A small reducer turns the welding torch of our robot about an upright axis. Its output shaft is longer than the torch bracket is thick, and a part is needed to take up the difference.

Datum: the shaft's shoulder, 17 mm across, facing down. Below it the shaft is 12 mm thick and 19 mm long. A key 4 mm wide stands 7.5 mm from the axis, from 2 to 18 mm down. The bracket, 36 mm wide, has 10.5 mm of thickness between its top and the seat of the end washer. An M5 screw in the shaft's end pulls everything up against the shoulder, with about 4 kN.

The bracket's own keyway takes the torque. The torch's weight tips the bracket with 6 N m. 60 a year.

The end screw clamps only if the stack is longer than the shaft. The bracket gives 10.5 mm, so a 9 mm ring makes 19.5 mm, and the washer bears on the bracket with 0.5 mm to spare. The present washer, 15 mm across and 1 mm thick, is too weak for this: between the 9.5 mm screw head and the bracket's 12 mm bore it dishes at about 2 kN, half the clamping force, and can then touch the shaft's end. A hardened washer 2 mm thick must replace it before the torch is fitted.

The ring's bore is 12 mm. The key runs through it, so it has a 4 mm keyway whose floor is 7.8 mm from the axis, 0.3 mm clear of the key. It carries no torque itself.

The outside is 29 mm. That gives the bracket a broad seat against the 6 N m, yet stays within its 36 mm width. The upper edge has a 4 mm chamfer, and 21 mm of flat remains for the 17 mm shoulder.

Under the shoulder, less keyway and chamfer, 4 kN on 96 mm² is 42 MPa. The 6 N m, which presses on the keyway's side, adds about 21 MPa at the shoulder's edge. The 4 kN adds another 7 MPa there, because the keyway leaves the seat 0.47 mm off-centre. That makes 70 MPa, which 6061-T6 takes easily. Bore and first face are turned in one chucking, to be square; then the ring is faced to length and the keyway broached.

The part in OpenSCAD (millimetres):

```openscad
// Swivel hub. z runs up from its lower face, which lies on the bracket; the shaft's shoulder is at z = HUB_H.

$fn = 96;

C_SHAFT = 12;
C_KEYWAY = [4, 7.8];  // DIN 6885 keyway: its width, and its floor from the axis
HUB_H = 9;
HUB_D = 29;

BORE_CHAMFER = 0.3;
LOWER_CHAMFER = 0.5;
UPPER_CHAMFER = 4;

eps = 0.01;

module hub() {
    r_in = C_SHAFT / 2;
    r_out = HUB_D / 2;
    rotate_extrude()
        polygon([
            [r_in, BORE_CHAMFER],
            [r_in + BORE_CHAMFER, 0],
            [r_out - LOWER_CHAMFER, 0],
            [r_out, LOWER_CHAMFER],
            [r_out, HUB_H - UPPER_CHAMFER],
            [r_out - UPPER_CHAMFER, HUB_H],
            [r_in + BORE_CHAMFER, HUB_H],
            [r_in, HUB_H - BORE_CHAMFER]
        ]);
}

module keyway() {
    translate([0, -C_KEYWAY[0] / 2, -eps])
        cube([C_KEYWAY[1], C_KEYWAY[0], HUB_H + 2 * eps]);
}

difference() {
    hub();
    keyway();
}
```
